Operators lift a wafer pod two-handed, in gloves. Design the handle for its left side. x runs from the pod's centreline and is negative here, y from the wafers' axis toward the door, z from the underside.

- Top: hooks from below into a loop on the body. The opening runs from x −167.3 to −186.6 mm and is 17 mm wide, centred at y 48. The loop spans z 294 to 305.
- Foot: stands on two posts of the base, 13.5 mm across, at (−178, −47) and (−178, 36), with tops at z 21. An M5 screw rises 5.5 mm out of each.
- Load: 120 N upward, which either end may have to take alone.
- Room: from the body's wall at x −167.5 to the storage bay's limit at x −230.
- Static-dissipative; washed and dried at up to 70 °C.
- Quantity: 20,000 a year.

Both fixings lie close to the wall, but a gloved hand needs at least 30 mm behind the grip. A 4 mm strap therefore rises from the foot and steps out by 34.5 mm. If the foot took all 120 N, the knee, where the strap is 60 mm wide, would see 120 × 34.5/(60 × 4²/6) = 26 MPa, less than half of the 60 MPa or so at which polycarbonate yields. A gusset stiffens the knee, and ribs the neck above it, which narrows to 18 mm and is still to be tested.

So 30 mm stays free behind the grip. A step of 20.5 mm would leave only about 17 mm, too little for gloved fingers. Grip and guard reach out to x −220, which the bay allows.

The grip is up to 34 mm wide. Solid, it would sink as it cooled, so 4 mm slots core it into ribs on both sides of a spine. A guard covers the hand. If the top took all 120 N, the guard would carry them over 19 mm, from the spine to the bracket under the loop. Bare, 36 mm wide and 3.3 mm thick, it would see 120 × 19/(36 × 3.3²/6) = 35 MPa. Two ribs therefore stand on it, 24 mm high at the bracket, where even one alone would see only 120 × 19/(2.5 × 24²/6) = 10 MPa.

At the top, a tongue enters the loop with at least 0.2 mm of play to front and rear. The shoulder below it pushes up against the loop's underside. Two domed bosses at the foot take brass inserts.

It is injection moulded in carbon-filled polycarbonate, which is dissipative and stiff at 70 °C.

CAD program (CadQuery, mm):

```python
"""Left handle."""

import math
import cadquery as cq

DRAFT = 1
PLAY = 0.2


def span(x0, x1, y0, y1):
    return [(x0, y0), (x1, y0), (x1, y1), (x0, y1)]


INSERT_D = 6
INSERT_L = 6
SIDE = 163.5
RIB_Y = 48
LUG_X, LUG_Z, LUG_TOP, LUG_HALF, LUG_WALL = 190, 294, 305, 12, 3.3
PLATE = 3
GRIP = [(251, 37, 14, 11.5, 3), (215, 8, 16, 12.5, 5), (185, -8, 17, 12.5, 9), (158, -20, 11, 6, 4.5)]
# The spine stands so far out that gloved fingers have 30 mm between grip and body
GRIP_SLOTS, GRIP_PITCH, GRIP_FIRST, SPINE_X, LEG_X, STRAP = 14, 6.6, 162.4, 207, 172.5, 4
HANDLE_X, HANDLE_Y, HANDLE_JOINT, DOME_D, DOME_TOP, BRACKET_X = 178, (-47, 36), 21, 13.5, 47, (167.6, 188)
STRAP_R, NECK_Y, NECK_TOP, NECK_RIB, GUSSET_Z = 10, -18, 160, 5, 89
STRAP_LINE = [(LEG_X, HANDLE_JOINT), (LEG_X, 109), (SPINE_X, 127), (SPINE_X, NECK_TOP)]
STRAP_SIDE = [(-56, HANDLE_JOINT), (44, HANDLE_JOINT), (44, 50), (30, 113), (8, 135), (-11, NECK_TOP), (-29, NECK_TOP), (-23, 135), (-30, 113)]
GUARD = [(BRACKET_X[0], 261.5), (183.5, 261), (186, 251), (SPINE_X, 250.4), (220, 251), (220, 253.3), (189.5, 254.2), (186, 263.8), (BRACKET_X[0], 264.5)]
GUARD_RIB, GUARD_RIBS_Y = [(184, 262), (188, 253), (SPINE_X + 3, 252.5), (SPINE_X + 3, 255), (184, 282)], (RIB_Y - 7, RIB_Y + 7)


def pads(outlines, start, end, plane="XY", r=0, draft=DRAFT):
    """Pads or pockets: these outlines at start, narrowing toward end."""
    sketch = cq.Sketch()
    for outline in outlines:
        sketch = sketch.polygon([*outline, outline[0]])
    if r:
        sketch = sketch.vertices().fillet(r)
    return cq.Workplane(plane).workplane(offset=start).placeSketch(sketch).extrude(end - start, taper=draft)


def around(places, w, h):
    return [span(x - w / 2, x + w / 2, y - h / 2, y + h / 2) for x, y in places]


def grip_y(z):
    (z1, y1, *_), (z0, y0, *_) = next(pair for pair in zip(GRIP, GRIP[1:]) if z >= pair[1][0])
    return y0 + (y1 - y0) * (z - z0) / (z1 - z0)


def make_strap():
    """The bent strip, with its bends rounded about common centres."""
    foot, knee, elbow, top = STRAP_LINE
    t = STRAP / 2
    miter = t * math.tan(math.atan2(elbow[0] - knee[0], elbow[1] - knee[1]) / 2)
    back = [(foot[0] - t, foot[1]), (knee[0] - t, knee[1] + miter), (elbow[0] - t, elbow[1] + miter), (top[0] - t, top[1])]
    front = [(foot[0] + t, foot[1]), (knee[0] + t, knee[1] - miter), (elbow[0] + t, elbow[1] - miter), (top[0] + t, top[1])]
    strap = pads([back + front[::-1]], -70, 70, "XZ", draft=0)
    for (xa, za), (xb, zb), r in ((back[1], front[2], STRAP_R + t), (front[1], back[2], STRAP_R - t)):
        bends = cq.selectors.NearestToPointSelector((xa, 0, za)) + cq.selectors.NearestToPointSelector((xb, 0, zb))
        strap = strap.edges("|Y").edges(bends).fillet(r)
    return strap.intersect(pads([STRAP_SIDE], SIDE, SPINE_X + STRAP, "YZ", draft=0))


def make_right_handle():
    inner, outer = BRACKET_X

    # Grip: cored into ribs on both sides of a spine, with a web along the outside
    sections = [
        cq.Workplane("XY", origin=(SPINE_X, y, z))
        .moveTo(0, -half)
        .ellipseArc(out, half, -90, 90, sense=1)
        .ellipseArc(back, half, 90, 270, sense=1)
        .close()
        .val()
        for z, y, half, out, back in GRIP
    ]
    handle = cq.Workplane(obj=cq.Solid.makeLoft(sections))
    z = GRIP[-1][0]
    notch = [(SPINE_X - 10, z + 0.3), (SPINE_X - 10, z - 1), (SPINE_X + 10, z - 1), (SPINE_X + 10, z + 0.3), (SPINE_X, z)]
    handle = handle.cut(pads([notch], 0, 70, "XZ", draft=0))
    slots = [(grip_y(z), z) for z in (GRIP_FIRST + GRIP_PITCH * i for i in range(GRIP_SLOTS))]
    handle = handle.cut(pads(around([(y + way * 14, z) for y, z in slots for way in (1, -1)], 26, 4), SPINE_X + 14, SPINE_X + STRAP / 2, "YZ", draft=2))
    handle = handle.cut(pads(around(slots, 50, 4), SPINE_X - 14, SPINE_X - STRAP / 2, "YZ", draft=2))

    # Strap and leg
    handle = handle.union(make_strap())

    # Ribs stiffen the neck, and a gusset the bend under it
    _, knee, elbow, top = STRAP_LINE
    outside = [(LEG_X, GUSSET_Z), (LEG_X + 1, GUSSET_Z), (SPINE_X + NECK_RIB, elbow[1]), (SPINE_X + NECK_RIB, top[1]), top, elbow, knee]
    inside = [elbow, top, (SPINE_X - NECK_RIB + 1, top[1]), (SPINE_X - NECK_RIB + 1, elbow[1] - 2)]
    for profile, root, tip, thick in ((outside, LEG_X, SPINE_X + NECK_RIB, 3), (inside, SPINE_X, LEG_X, 2.5)):
        rib = pads([profile], 0, -2 * NECK_Y, "XZ", draft=0)
        rib = rib.intersect(pads(around([(NECK_Y, elbow[1])], thick, 2 * elbow[1]), root, tip, "YZ", draft=0.6))
        handle = handle.union(rib)

    # Domed bosses over the base's posts
    r = DOME_D / 2
    for y in HANDLE_Y:
        outline = [(SIDE - 8, y - r - 0.6), (HANDLE_X + r, y - r + 0.2), (HANDLE_X + r, y + r - 0.2), (SIDE - 8, y + r + 0.6)]
        dome = pads([outline], HANDLE_JOINT, DOME_TOP, r=r - 0.5, draft=0).faces(">Z").edges().fillet(r - 0.8)
        dome = dome.intersect(pads([span(y - DOME_D, y + DOME_D, 0, DOME_TOP + 10)], LEG_X, outer, "YZ", draft=0))
        handle = handle.union(dome)
    core_z = HANDLE_JOINT + INSERT_L + 1
    high = DOME_TOP - 4 - core_z
    for y in HANDLE_Y:
        hole = cq.Workplane("XY", origin=(HANDLE_X, y, HANDLE_JOINT)).circle(INSERT_D / 2).extrude(INSERT_L + 1)
        core = cq.Solid.makeCone(INSERT_D / 2, INSERT_D / 2 - high * math.tan(math.radians(DRAFT)), high, cq.Vector(HANDLE_X, y, core_z))
        handle = handle.cut(hole).cut(cq.Workplane(obj=core))

    # Guard over the hand, and the hollow bracket whose tongue enters the shell's loop
    guard = pads([GUARD], 0, -2 * RIB_Y, "XZ", r=1, draft=0)
    guard = guard.intersect(pads([span(SIDE - 10, GUARD[4][0], GRIP[0][1] - 16, RIB_Y + 10.5)], GRIP[1][0], LUG_Z, r=12, draft=0))
    hollow = pads([span(RIB_Y - 10, RIB_Y + 10, GUARD[2][1] + 1, LUG_Z)], inner, outer, "YZ", draft=0.5)
    hollow = hollow.faces(">X").edges("|Z").fillet(5)
    hollow = hollow.cut(pads([[(SIDE, 245), (SIDE, 263), (185, 262.5), (187.5, 252.5), (187.5, 245)]], 0, -70, "XZ", draft=0))
    half = LUG_HALF - LUG_WALL - 2 * PLAY
    tongue = pads([span(RIB_Y - half, RIB_Y + half, LUG_Z - 2, LUG_TOP)], inner, LUG_X - LUG_WALL - PLAY, "YZ", draft=0.5)
    tongue = tongue.faces(">X").edges("|Z").fillet(2)
    handle = handle.union(guard).union(hollow).union(tongue)

    # Ribs on the guard carry the pull from the grip to the bracket
    for y in GUARD_RIBS_Y:
        rib = pads([GUARD_RIB], 0, -2 * RIB_Y, "XZ", draft=0)
        rib = rib.intersect(pads(around([(y, LUG_Z)], 2.5, 2 * LUG_Z), outer - 4, GUARD[4][0], "YZ", draft=0.6))
        handle = handle.union(rib)

    # Both bracket and tongue are cored from the body's side
    pockets = [span(RIB_Y - 7, RIB_Y + 7, GUARD[-1][1] + 1, LUG_Z - PLATE), span(RIB_Y - 5.5, RIB_Y + 5.5, LUG_Z, LUG_TOP - 2.5)]
    return handle.cut(pads(pockets, inner, outer - 4, "YZ", r=1.5))


result = make_right_handle().mirror("YZ")
```
